Two orange engine humps sit on the shoulders of a toy quadcopter, one a side, both the same. That makes 100,000 a year.

Datum: x = 0 on the hump's centreline, y aft from the craft's centre, z from the ground. The black ABS canopy offers a flat shoulder at z = 37 from y = 1.6 to 20.2. On it stands a tower 7.8 mm wide, from y = 7.2 to 20.2, with its top at z = 41.5. The tower's roof is 1 mm thick, with 1.9 mm holes at y = 10 and 13.6 and free space below.

Aft of y = 18 the rear blades sweep over the outer edge at z = 46. Elsewhere stay under z = 50, within 5 mm either side of the centreline, and ahead of y = 24.

The load is only handling. No screw may show, and the colour must go right through.

An orange ABS moulding gives colour all the way through and can be cemented to the ABS canopy, so no screw is needed.

The hump is an arched shell, 1.1 mm thick at the sides, 1.3 mm at the crown and 1.7 mm in front, 8 mm wide, running from y = 1.8 to 22. Its crown reaches about 46.5 mm at a bead near the front and falls to 43 mm at the tail, below the blades. The hollow runs aft to y = 20.9, with 1.3 mm left above it and 1.1 mm behind. If it ended at y = 19, the tail would be solid and up to 2.9 mm high, over twice the side wall, and its slope would be likely to show a sink mark. Just behind the tower the hollow is open below for about 0.5 mm, out of sight from above.

In front it comes down to the shoulder at z = 37. From y = 7 aft it is cut away below z = 41.5, so it rests on the tower's top.

Two 1.8 mm pegs pass through the roof and reach 2 mm below its top. Having two stops the trim turning while the cement sets. The shape is symmetrical about its centreline, so one mould serves both sides. Fine seams are engraved in the crown.

CAD program (CadQuery, mm):

```python
"""Shoulder trim."""

import math
import cadquery as cq

TOP = 50  # the craft's height
WALL, DRAFT = 1, 1
GROOVE_W = 0.6
GROOVE_DEPTH = 0.3
ENGINE_Z = 37
TOWER_Y = 7.2
TOWER_Z = 41.5
TRIM_W = 8
TRIM_PEGS = (10, 13.6)
TRIM_PEG_D = 1.8
TRIM_PEG_L = 2
TRIM = [(1.8, 2, 42), (3.5, 3.4, 44.6), (7, 4, 46.2), (11, 4, 46.3), (15, 4, 45.7), (19, 3.8, 44.4), (22, 3, 43)]  # y, half width, top
TRIM_HOLLOW_END = (20.9, 3.3, 43.6)  # the outside where the hollow ends, a wall ahead of the tail
TRIM_BEAD_Y, TRIM_SEAM_Y, TRIM_SEAM_X = (4.6, 6.4), (7.4, 13, 19.5), 2


def upright(points, y, foot=0, tilt=0):
    """Points (x, z) across the craft at y; tilt leans them toward +Y from the height foot up."""
    return [cq.Vector(x, y + (z - foot) * math.tan(math.radians(tilt)), z) for x, z in points]


def lofted(sections, ruled=True):
    return cq.Workplane(obj=cq.Solid.makeLoft(sections, ruled))


def engraving(body):
    """What lies within the seams, down to a groove's depth under the body's top."""
    front, middle, rear = TRIM_SEAM_Y
    return (
        cq.Workplane("XY", origin=(0, 0, TOWER_Z))
        .moveTo(0, middle)
        .rect(2 * (TRIM_SEAM_X - GROOVE_W), GROOVE_W)
        .pushPoints([(side * TRIM_SEAM_X, (front + rear) / 2) for side in SIDES])
        .rect(GROOVE_W, rear - front)
        .extrude(TOP - TOWER_Z)
        .cut(body.translate((0, 0, -GROOVE_DEPTH)))
    )


SIDES = (1, -1)


def arch(y, half, top, tilt=0):
    """A section of the shoulder trim."""
    rise = top - ENGINE_Z
    side = [(half, ENGINE_Z), (0.96 * half, ENGINE_Z + 0.45 * rise), (0.7 * half, ENGINE_Z + 0.87 * rise)]
    points = upright([*side, (0, top), *((-x, z) for x, z in side[::-1])], y, ENGINE_Z, tilt)
    ways = upright([(-0.03, 1), (-0.03, -1)], 0, 0, tilt)
    return cq.Wire.assembleEdges([cq.Edge.makeSpline(points, tangents=ways), cq.Edge.makeLine(points[-1], points[0])])


def trim_body(wall=0):
    rows = [*TRIM[1:-1], TRIM_HOLLOW_END] if wall else TRIM
    ends = (1, *[0] * (len(rows) - 2), -1)
    return lofted([arch(y, half - wall, top - 1.2 * wall, 3 * end) for (y, half, top), end in zip(rows, ends)], ruled=False)


def trim_saddle():
    """Where the canopy's tower stands in the trim."""
    front, rear = TOWER_Y - 0.2, TRIM[-1][0] + 2
    return (
        cq.Workplane("XY", origin=(0, 0, ENGINE_Z))
        .moveTo(0, (front + rear) / 2)
        .rect(2 * TRIM_W, rear - front)
        .extrude(TOWER_Z - ENGINE_Z, taper=DRAFT)
    )


def make_trim():
    body = trim_body()
    bead = lofted([arch(y, TRIM_W / 2 + 0.1, TRIM[2][2] + rise, tilt) for y, rise, tilt in zip(TRIM_BEAD_Y, (-0.5, 0.3), (2, -2))])
    pegs = (
        cq.Workplane("XY", origin=(0, 0, TOWER_Z - TRIM_PEG_L))
        .pushPoints([(0, y) for y in TRIM_PEGS])
        .circle(TRIM_PEG_D / 2)
        .extrude(TOP - TOWER_Z + TRIM_PEG_L)
        .intersect(trim_body(WALL / 2))
    )
    return (
        body.cut(engraving(body))
        .union(bead)
        .cut(trim_body(WALL + 0.1))
        .cut(trim_saddle())
        .union(pegs)
    )


result = make_trim()
```
